In a breaker's mechanism a small lever, the catch, carries a wire link's thrust until a latch lets it go. It turns on a peg, which is the datum; x points toward the latch, and y away from the latch's ledge.

- Peg: 3.4 mm diameter at its root, on a moving carrier. Its draft leaves 3.36 mm where the catch begins and 3.27 mm at the peg's end.
- Latch: its ledge lies at y = 0, from x = 8.7 to 9.3 mm. The catch rests on it with 0.5 mm of overlap.
- Link: a 1.2 mm wire end at x = 2.1, y = -2.4 mm. It pushes with 30 N along a line 3 mm from the peg, for as long as the breaker is on, which may be years.
- Once released, the catch swings 43.5°.
- Between the carrier's face and the link's cross wire there is 4.8 mm.
- It works in a warm, closed case, greased. We need 1,500,000 a year.

The load stays on for years in a warm case, and 0.5 mm of overlap leaves little room for creep. So I mould the catch in PPS-GF40, which creeps little and keeps its size when warm.

The lever divides the thrust: 30 N x 3 mm over about 9 mm leaves 10 N on the latch, so the latch is easier to release. The nose ends at 9.2 mm, which gives the 0.5 mm overlap only while the bore is centred on the peg.

I make it 4.3 mm thick to spread the load and still clear the link's cross wire. Where the nose meets the body it is 1.7 mm deep. There 10 N acting 2.15 mm away gives 21.5 / (4.3 x 1.7² / 6) = 10 MPa.

The bore is 3.48 mm. On the tapered peg that leaves 0.06 mm of radial clearance at the carrier's end and 0.10 mm at the far end. I keep it small, because play there eats into the overlap. The link pushes the catch away from the latch until the bore meets the peg at the carrier's end. That takes 0.06 mm and leaves 0.44 mm at most, short of the 0.5 mm. So the nose must be 0.06 mm longer and end at 9.26 mm; the ledge runs to 9.3 mm and has room for it. The link's eye is 1.32 mm, an easy fit.

The model, in build123d:

```python
"""Catch. The peg's axis is the origin, but x points away from the latch here, against the brief's x. The side toward the carrier is at z = 0.9."""

from math import copysign
from build123d import *

HEIGHT = 85
DRAFT = 0.6
MIDDLE = HEIGHT / 2
AXLE = Vector(-57.5, MIDDLE)
DRUM_W = 10.4
PIVOT = Vector(-49, 40)
INNER = 0.9
HUB_END = DRUM_W / 2
LEAN = -47
HOOK_L = 6.5
CATCH_L = 9
CATCH_AT = Vector(CATCH_L, -HOOK_L).rotate(Axis.Z, LEAN)
CATCH_EYE, CATCH_PEG_R, PLAY = Vector(-2.1, -2.4), 1.7, 0.06
LIFT = 10
CRANK = Vector(3.3, 0).rotate(Axis.Z, 13)  # from the handle's axle to the link's other end, with the breaker off
LINK_FROM, LINK_TO = AXLE + CRANK, PIVOT + CATCH_AT + CATCH_EYE.rotate(Axis.Z, LEAN - LIFT)
LINK = dict(wire=1.2, span=(LINK_TO - LINK_FROM).length + 2 * PLAY, legs=(4, 4))  # its legs lie on the loaded sides of their eyes


def drafted(amount, mode=Mode.ADD, angle=DRAFT, root_r=0):
    """Extrudes the pending sketch with the mould's draft; root_r rounds a rib into the floor that it stands on."""
    solids = []
    for solid in extrude(amount=amount, dir=(0, 0, 1), mode=Mode.PRIVATE).solids():
        ends = solid.faces().filter_by(Plane.XY).sort_by(Axis.Z, reverse=amount < 0)
        root = Plane(ends[0].center(), z_dir=(0, 0, copysign(1, amount)))
        solid = solid.draft(solid.faces() - ends, root, angle)
        if root_r:
            floor = Solid.make_cylinder(HEIGHT, 1, root.offset(-1))
            solid += floor
            solid = solid.fillet(root_r, (solid.edges() - floor.edges()).group_by(Axis(root.origin, root.z_dir))[0]) - floor
        solids.append(solid)
    add(solids, mode=mode)


def level(z):
    return Plane.XY.offset(z)


with BuildPart() as part:
    with BuildSketch(level(INNER)):
        Polygon((-CATCH_L - 0.2, 0), (2.2 - CATCH_L, 0), CATCH_EYE - (1.1, 1.2), CATCH_EYE + (0.7, -1.5), (1.2, -2.1), (0, 2.5),
                (1.3 - CATCH_L, 1.6), (-CATCH_L - 0.2, 0.5), align=None)
        Circle(CATCH_PEG_R + 0.9)
        with Locations(CATCH_EYE):
            Circle(1.7)
    drafted(HUB_END - INNER)
    Hole(CATCH_PEG_R + 0.04)
    with Locations(CATCH_EYE):
        Hole(LINK["wire"] / 2 + PLAY)

result = part.part
```
